This conduit protects a 28 mm bundle of motor and bus cables between a control cabinet and a moving test station. Take the point where its axis leaves the cabinet as datum, and measure rearward, inward and up. It leaves straight rearward and passes a post 80 mm wide, centred 835 mm rearward, through a 42.7 mm hole. It must end at 999.5 mm rearward, 960 mm inward and 663.5 mm up, pointing inward, where the cables hang free. A tie plate with another 42.7 mm hole holds it 500 mm inward, on that last level run. Drive motors move below the route, from 299 mm inward, and stand up to 184 mm above the datum. The machine is indoors; six are needed a year.

The two 42.7 mm holes suit 1 1/4 inch pipe, 42.4 mm outside. With a 2.6 mm wall its bore is 37 mm, which leaves room to draw in a 28 mm bundle with an edge bush at the end.

I bend it from one length, so there are no joints for cables to catch on. It runs rearward past the post, turns up, climbs inward at 51° and levels out. The 635 mm slope replaces about 400 mm across and 494 mm up, so, with the 68 mm bends counted, pipe and cables are some 235 mm shorter than with a square corner. At 299 mm inward its axis is already about 540 mm up, far above the motors. All three bends have a 68 mm centre-line radius, so one bending die does them all. The last bend ends before the tie plate, which therefore sits on straight pipe.

The part in CadQuery (millimetres):

```python
"""Middle conduit."""

import math
import cadquery as cq


def ring(diameter, angles):
    return [(diameter / 2 * math.cos(math.radians(a)), diameter / 2 * math.sin(math.radians(a))) for a in angles]


CONDUIT_D, CONDUIT_WALL, CONDUIT_R, CONDUIT_Y, CONDUIT_SLOPE = 42.4, 2.6, 68, -1070, 51
CONDUITS = {"Upper": (560, 3228, 200, 600), "Middle": (483, 3274, 170, 635), "Lower": (406, 3320, 156, 655)}  # height, x of the riser, riser, slope
CONDUIT_END_Y = {"Upper": -550, "Middle": -110, "Lower": 440}  # y of each end, measured from the same zero as CONDUIT_Y
CASE_W = 610
CASE_X = (617, 1293, 1969)


def bent_tube(corners, d, wall, radius):
    path = cq.Wire.makePolygon([cq.Vector(*c) for c in corners]).fillet(radius)
    start = cq.Plane(origin=corners[0], normal=cq.Vector(*corners[1]) - cq.Vector(*corners[0]))
    return cq.Workplane(start).circle(d / 2).circle(d / 2 - wall).sweep(path)


def conduit_corners(name):
    """From the mains enclosure rearward, up, and inward to its station."""
    _, x, riser, slope = CONDUITS[name]
    run, (inward, up) = x - CASE_X[2] - CASE_W / 2 - 0.5, ring(2 * slope, [CONDUIT_SLOPE])[0]
    return [(0, 0, 0), (run, 0, 0), (run, 0, riser), (run, inward, riser + up), (run, CONDUIT_END_Y[name] - CONDUIT_Y, riser + up)]


name = "Middle"

result = bent_tube(conduit_corners(name), CONDUIT_D, CONDUIT_WALL, CONDUIT_R)
```
